- Carries the rear idler of a rubber track and moves with it to set the tension.
- Datum: the idler's axle, 20 mm in diameter.
- Guide: a greased square bore of 41 mm with corner radii of 5 mm, its middle 5 mm above the datum, from 124 to 309 mm ahead.
- Travel: 50 mm forward to fit a track, ended by a post 324 mm ahead; 10 mm rearward as it stretches.
- Idler spacers bear on its two sides, 40 mm apart.
- A spring lug, 32 wide and 25 long, is joined to its top from 4 ahead to 21 behind the axle. It pushes with up to 8.2 kN, 63 mm above the axle.
- A kerb lifts the axle with about 9 kN.
- Behind, the track's horns pass 100 mm from the axle.
- Mud and water. 200 a year.

The kerb governs. With the slide fully back, the axle overhangs the guide by 134 mm, so 9 kN bends it with 1.2 kN m. A solid 40 mm square bar has about 10,100 mm³, which gives 119 MPa. S235 is enough, and the lug welds to it without preheating.

The bar is milled all round. It then has 0.5 mm of play on each side in the 41 mm bore, and 4 mm chamfers keep it off the bore's 5 mm corner radii while it lies in the middle. But they leave faces 32 mm wide, and the bore's flats are only 31 mm. Pressed against a wall, the bar therefore bears on the chamfers' edges, up to 0.08 mm before the face arrives, and under the kerb's load these scrape off the grease and wear into the radii. The chamfers must grow to 6 mm from 70 mm ahead of the axle to the front end, which is all that enters the guide; the lug, the spacers and the axle's hole keep the faces they have. The section there falls to about 9,500 mm³ and the kerb gives 127 MPa, which S235 still carries.

It reaches 274 mm ahead of the axle, so its front end meets the post after exactly 50 mm and is its own stop. That also keeps 140 mm in the guide at full extension. Behind the axle 30 mm remains, under the whole lug.

The axle's hole lies 5 mm below the bar's middle, which leaves 15 mm of steel above it, where the kerb pushes. Zinc plating protects it.

CAD program (CadQuery, mm):

```python
"""Idler slide. x runs rearward from the idler's axle, y up, z along the axle."""

import cadquery as cq

LEAD_IN = 0.5
BAND, LUG_H = 14, 18
WHEEL_R = 80
IDLER_R = 125
WHEEL_Z = LUG_H + BAND + WHEEL_R
ROLLER_Z = 276
IDLER_Y, IDLER_Z = 1349, LUG_H + BAND + IDLER_R
BEARING_D = 20
TUBE = (50, 50, 4)
TOP_TUBE = (50, 40, 3)
GUIDE_TUBE = (50, 50, 5)
POST_Y = (293, 720, 1000)  # the track frame's posts; the last one stops the slide
POST_Z = (WHEEL_Z + TUBE[1] / 2, ROLLER_Z - TOP_TUBE[1] / 2)
TRAVEL = 50
SLIDE_STOP_Y = POST_Y[2] + TUBE[0] / 2
GUIDE_Z = POST_Z[0] + GUIDE_TUBE[1] / 2
SLIDE_W, SLIDE_CHAMFER = 40, 4
SLIDE_Y = (SLIDE_STOP_Y + TRAVEL, IDLER_Y + 30)

slide = (
    cq.Workplane("YZ", origin=(SLIDE_Y[0] - IDLER_Y, GUIDE_Z - IDLER_Z, 0))
    .rect(SLIDE_W, SLIDE_W)
    .extrude(SLIDE_Y[1] - SLIDE_Y[0])
    .edges("|X")
    .chamfer(SLIDE_CHAMFER)
    .copyWorkplane(cq.Workplane("XY", origin=(0, 0, SLIDE_W / 2)))
    .cskHole(BEARING_D, BEARING_D + 2 * LEAD_IN, 90)
)

result = slide
```
